The seed hopper of our drone hangs on wire stays, which leave its mouth in pairs. One of these parts joins each pair to the hoop in the mouth.

Datum: the hopper's axis at the hoop's top edge, x outward through the part. The hoop is welded 6061 flat tube, 20 mm high, with an inner radius of 196.85 mm; cloth and a collar cover its outside. The stays end in eyes 3 mm thick and 11 mm across, for M4 bolts. Their bolts lie at x = 208, y = ±33.5, 18 mm above the hoop. Seen from above, each stay runs 54° off the x axis, away from its partner, and it climbs at 18.5°. In the hardest pull-up each pulls 180 N. People pour seed past these parts, so leave no sharp corners. We need 96 a year.

Only the inside of the hoop is free, so the part stands there and reaches out over the rim. It is cut from 4 mm 5052, which folds and welds well.

A 28 mm wide stem overlaps the hoop by 18 mm and is welded to it. Its flat face touches the round hoop along both edges, where the seams run. Above the rim an ear folds outward on each side by 36°. That lines it up with its stay in plan, so the pull hardly bends the ear sideways.

The two stays pull outward with 2 × 180 × cos 18.5° × cos 54° = 201 N, 18 mm above the hoop. That puts at most 3.6 N m into the stem, or 48 MPa. Softened by welding, 5052 still yields at about 90 MPa.

The bends have a 5 mm inner radius. The ears are 20 mm high, clear the rim by 8 mm, and have 4.3 mm holes and 6 mm corners.

The stem's two lower corners stand 4 mm proud of the hoop's inside, where a hand would catch on them if they were square. They are rounded to 3 mm, which leaves 15 mm of straight seam on each side.

The model, in CadQuery:

```python
"""Hook. A stem on the hoop and two ears, each in line with its stay; the origin is on the stem's outer face, level with the holes."""

from math import cos, radians, sin, sqrt
import cadquery as cq

HOLE = {3: 3.4, 4: 4.3, 5: 5.3}  # clearance holes
SACK_R = 208
CLOTH = 1
HOOP_T = 10  # the hoop's flat tube, from its outside to its inside
HOOP_PLAY = 0.15
HOOP_R = SACK_R - CLOTH - HOOP_PLAY
HOOK_T = 4
HOOK_BEND_R = 5
HOOK_WIDTH = 32  # between the bends
HOOK_STEM = 28
HOOK_DROP = 36  # from the ears' holes to the stem's end
HOOK_CORNER = 3  # at the stem's end, where hands pass
HOOK_R = sqrt((HOOP_R - HOOP_T) ** 2 - (HOOK_STEM / 2) ** 2)
EAR_H = 20
EAR_ANGLE = 36
EAR_HOLE = 18  # beyond the bend
EAR_LENGTH = 27
EAR_CORNER = 6
EAR_X = HOOK_R + HOOK_BEND_R * (1 - cos(radians(EAR_ANGLE))) + EAR_HOLE * sin(radians(EAR_ANGLE))
EAR_Y = HOOK_WIDTH / 2 + HOOK_BEND_R * sin(radians(EAR_ANGLE)) + EAR_HOLE * cos(radians(EAR_ANGLE))

ear = radians(EAR_ANGLE)


def ear_point(r, beyond):
    """A point on the ear's face that bends with radius r, at a distance beyond the bend."""
    return (
        HOOK_BEND_R - r * cos(ear) + beyond * sin(ear),
        HOOK_WIDTH / 2 + r * sin(ear) + beyond * cos(ear),
    )


outer_r = HOOK_BEND_R + HOOK_T

# one half of the bent sheet, with its ear
half = (
    cq.Workplane("XY")
    .lineTo(0, HOOK_WIDTH / 2)
    .tangentArcPoint(ear_point(HOOK_BEND_R, 0), relative=False)
    .lineTo(*ear_point(HOOK_BEND_R, EAR_LENGTH))
    .lineTo(*ear_point(outer_r, EAR_LENGTH))
    .lineTo(*ear_point(outer_r, 0))
    .tangentArcPoint((-HOOK_T, HOOK_WIDTH / 2), relative=False)
    .lineTo(-HOOK_T, 0)
    .close()
    .extrude(EAR_H / 2, both=True)
    .faces(">Y")
    .edges("not |Z")
    .fillet(EAR_CORNER)
)
hole = (
    cq.Workplane(cq.Plane(origin=(EAR_X - HOOK_R, EAR_Y, 0), xDir=(0, 0, 1), normal=(cos(ear), -sin(ear), 0)))
    .circle(HOLE[4] / 2)
    .extrude(3 * HOOK_T / 2, both=True)
)
stem = (
    cq.Workplane("XY", origin=(-HOOK_T / 2, 0, -HOOK_DROP / 2))
    .box(HOOK_T, HOOK_STEM, HOOK_DROP)
    .edges("|X and <Z")
    .fillet(HOOK_CORNER)
)

result = half.cut(hole).mirror("XZ", union=True).union(stem).clean()
```
